A 21 kg battery sits in a shallow tray in a robot's hull. Hold it down.

- Battery: 400 mm wide, 230 mm long, 190 mm high; the tray locates its foot.
- Anchors: two fixed posts with M6 threads in their tops, 228 mm either side of the battery's centre. The post tops lie 131.5 mm below the battery's top.
- The top is free of handles and terminals for 30 mm either side of its crosswise centre line.
- Sponge pads, 30 × 40 mm and 10 mm thick, go between this part and the battery's top, and should be squeezed by about 30%.
- Upward load: 2 g, or 412 N in all.
- The battery is lifted out from above, with hand tools.
- Damp and vibration. 40 a year.

Two posts and a box between them suggest a bridge: one strip over the battery, with legs and feet. It is 3 × 40 mm DC01, laser-cut, with four bends, and held by two M6 screws.

The underside stands 138.5 mm above the posts, which leaves 7 mm over the battery and squeezes the 10 mm pads by 30%. The legs are 404 mm apart inside, 2 mm clear of the battery each side.

Where the pads sit matters more than thickness. Glued near the legs, they load the strip only about 21 mm from a corner: 206 N × 21 mm = 4.3 N·m, 72 MPa. Spread along the whole span, the same load would leave the top flexing. The feet see a little more, 206 × 24.5 mm or 84 MPa at the bend, which mild steel takes easily. At 40 mm the strip stays clear of handles and terminals.

CAD program (OpenSCAD, mm):

```openscad
// Battery strap.

$fn = 96;

CLEAR_M6 = 7;  // clearance hole; M6 is coarse, for the welded hull
SKIN = 1.5;
TUB_X = 305;
FLOOR_T = 1.5;
FLOOR_Z = 100;
MEMBER = 30;
GUARD_X = 398;
BATTERY = [400, 230, 190];
PAD_T = 3;
STRAP_W = 40;
STRAP_T = 3;
STRAP_POST_X = 228;
TRAY_Z = FLOOR_Z + FLOOR_T + MEMBER + SKIN;  // the tray lies on a strut, which leaves the belly room to dent
BATTERY_Z = TRAY_Z + PAD_T;
STRAP_GAP = 7;

POST_L = GUARD_X - TUB_X;
TRAY = [BATTERY[0] + 4, BATTERY[1] + 4];
STRAP_H = BATTERY_Z + BATTERY[2] + STRAP_GAP - FLOOR_Z - FLOOR_T - POST_L;  // from the posts' tops to its underside

eps = 0.1;

function arc(centre, radius, from, to) =
    let (steps = $fn / 4)
    [for (i = [0:steps])
        let (a = from + (to - from) * i / steps)
        centre + radius * [cos(a), sin(a)]];

// Sheet metal with an inner bend radius of one thickness: half of the top, a leg and its foot.
module half_profile() {
    half = TRAY[0] / 2;
    foot_end = STRAP_POST_X + 14;
    inner = STRAP_T;
    outer = 2 * STRAP_T;
    shoulder = [half - inner, STRAP_H - inner];
    ankle = [half + outer, outer];

    polygon(concat(
        [[-eps, STRAP_H + STRAP_T]],
        arc(shoulder, outer, 90, 0),
        arc(ankle, inner, 180, 270),
        [[foot_end, STRAP_T], [foot_end, 0]],
        arc(ankle, outer, 270, 180),
        arc(shoulder, inner, 0, 90),
        [[-eps, STRAP_H]]
    ));
}

module battery_strap() {
    difference() {
        rotate([90, 0, 0])
            linear_extrude(STRAP_W, center = true) {
                half_profile();
                mirror([1, 0]) half_profile();
            }
        for (side = [-1, 1])
            translate([side * STRAP_POST_X, 0, -eps])
                cylinder(d = CLEAR_M6, h = STRAP_T + 2 * eps);
    }
}

battery_strap();
```
